- Turning hub between a walking robot's rear foot and its knee.
- Datum: swivel axis, z = 0 at the sole.
- Bearing inside: 28.575 mm outside diameter, z = 24.8 to 32.74. Its fixed cap, 16 mm across, reaches z = 34.54, and the cap's 3 mm screw is driven from above.
- Fixed bracket below: top at z = 21.1 around the bearing, with a raised centre of 12.2 mm radius. On the drive gear's side it rises to z = 24.1 from 17 mm off the axis.
- Drive gear: 36 teeth, module 1, 20 degrees, axis 30 mm away, z = 35.8 to 39.5. Its 180 degrees must turn the hub 270.
- Knee housing on top at z = 39.8: 20.6 mm seat, 6 mm pilot 1.5 mm long, two M3 screws at (±6, 3).
- Loads: 1.65 N m tilting, 0.38 N m about the axis.
- Six a year. Dry laboratory.

Turning 180 degrees into 270 needs 36 / 1.5 = 24 teeth, which also suits the 30 mm centres. The teeth are part of the hub. At 0.38 N m the tooth load is 0.38 / 0.012 = 32 N, or roughly 25 MPa at the root, within what PA12 bears.

The drive gear's teeth reach to 11 mm from the axis, over the 33 mm body. The body therefore ends at z = 35.3, 0.5 mm below them.

The hub is sintered, then bored 0.08 mm under the bearing's size. The bearing lies between a shoulder and a retaining ring with 0.1 mm of play. The ring's groove is cut in the same set-up as the bore, which keeps that play true. The wall is 2.25 mm at the seat and 1.6 mm at the groove.

A 6.2 mm hole on the axis takes the knee housing's pilot, and before that lets the cap's screw through. Two heat-set M3 inserts take the housing's screws.

The model, in FreeCAD:

```python
"""Rear ankle hub."""

import math
import FreeCAD as App
import Part
from FreeCAD import Vector

INSERT_D = 4
LEAD_IN = 0.4
PRESS = 0.08  # interference of the bearing in plastic
R8_D = 28.575
R8_W = 7.94
R8_Z = 24.8
CAP_D, CAP_T = 16, 1.8
KEEPER_D = 29.85
KEEPER_T = 0.79
KEEPER_GROOVE = 1
KEEPER_Z = R8_Z - KEEPER_T - 0.1  # its groove's load face; the ring has 0.1 of play beside the bearing
SKIRT_Z = 21.6
ANKLE_D, ANKLE_RIM, ANKLE_TOP = 33, 35.3, 39.8
MODULE, PRESSURE_ANGLE, BACKLASH = 1, 20, 0.15
REAR_TEETH = (24, 36)
HUB_SCREWS = [(-6, 3), (6, 3)]
HUB_PILOT_D = 6


def polar(r, degrees):
    return Vector(r * math.cos(math.radians(degrees)), r * math.sin(math.radians(degrees)), 0)


def gear_outline(teeth):
    """Involute spur teeth, the first on +x."""
    pitch_r, angle = MODULE * teeth / 2, math.radians(PRESSURE_ANGLE)
    base_r, tip_r, root_r = pitch_r * math.cos(angle), pitch_r + MODULE, pitch_r - 1.25 * MODULE

    def half(r):
        roll = math.acos(min(base_r / r, 1))
        return math.degrees((math.pi * MODULE / 2 - BACKLASH) / (2 * pitch_r) + math.tan(angle) - angle - math.tan(roll) + roll)

    edges = []
    for k in range(teeth):
        at, step = 360 * k / teeth, 360 / teeth
        rising = [polar(r, at - half(r)) for r in (root_r, pitch_r, tip_r)]
        falling = [polar(r, at + half(r)) for r in (tip_r, pitch_r, root_r)]
        edges += [
            Part.Arc(*rising).toShape(),
            Part.LineSegment(rising[-1], falling[0]).toShape(),
            Part.Arc(*falling).toShape(),
            Part.LineSegment(falling[-1], polar(root_r, at + step - half(root_r))).toShape(),
        ]
    return Part.Face(Part.Wire(edges))


def bore(d, depth, lead_in=LEAD_IN):
    """A hole down from z = 0 with a chamfered mouth."""
    hole = Part.makeCylinder(d / 2, depth, Vector(0, 0, -depth))
    return hole.fuse(Part.makeCone(d / 2, d / 2 + lead_in, lead_in, Vector(0, 0, -lead_in)))


teeth = REAR_TEETH[0]

# The bearing lies between a shoulder and a retaining ring. The cap's screw goes in through the pilot hole.
seat, shoulder = (R8_D - PRESS) / 2, R8_Z + R8_W
hub = Part.makeCylinder(ANKLE_D / 2, ANKLE_RIM - SKIRT_Z, Vector(0, 0, SKIRT_Z))
hub = hub.makeChamfer(0.5, [e for e in hub.Edges if e.CenterOfMass.z > ANKLE_RIM - 0.01])
gear = gear_outline(teeth).translated(Vector(0, 0, ANKLE_RIM)).extrude(Vector(0, 0, ANKLE_TOP - ANKLE_RIM))
hub = hub.fuse(gear).removeSplitter()

cuts = [
    Part.makeCylinder(seat, shoulder - SKIRT_Z, Vector(0, 0, SKIRT_Z)),
    Part.makeCone(seat + LEAD_IN, seat, LEAD_IN, Vector(0, 0, SKIRT_Z)),
    Part.makeCylinder(seat - 1.5, shoulder + 0.5 - R8_Z, Vector(0, 0, R8_Z)),
    Part.makeCylinder(CAP_D / 2 + 0.6, shoulder + CAP_T + 0.5 - R8_Z, Vector(0, 0, R8_Z)),
    Part.makeCylinder(KEEPER_D / 2, KEEPER_GROOVE, Vector(0, 0, KEEPER_Z)),
    bore(HUB_PILOT_D + 0.2, ANKLE_TOP - shoulder, 0.3).translated(Vector(0, 0, ANKLE_TOP)),
]
for x, y in HUB_SCREWS:
    cuts.append(Part.makeCylinder(INSERT_D / 2, ANKLE_TOP - shoulder, Vector(x, y, shoulder)))
for tool in cuts:
    hub = hub.cut(tool)

result = hub.removeSplitter()
Part.show(result)
```
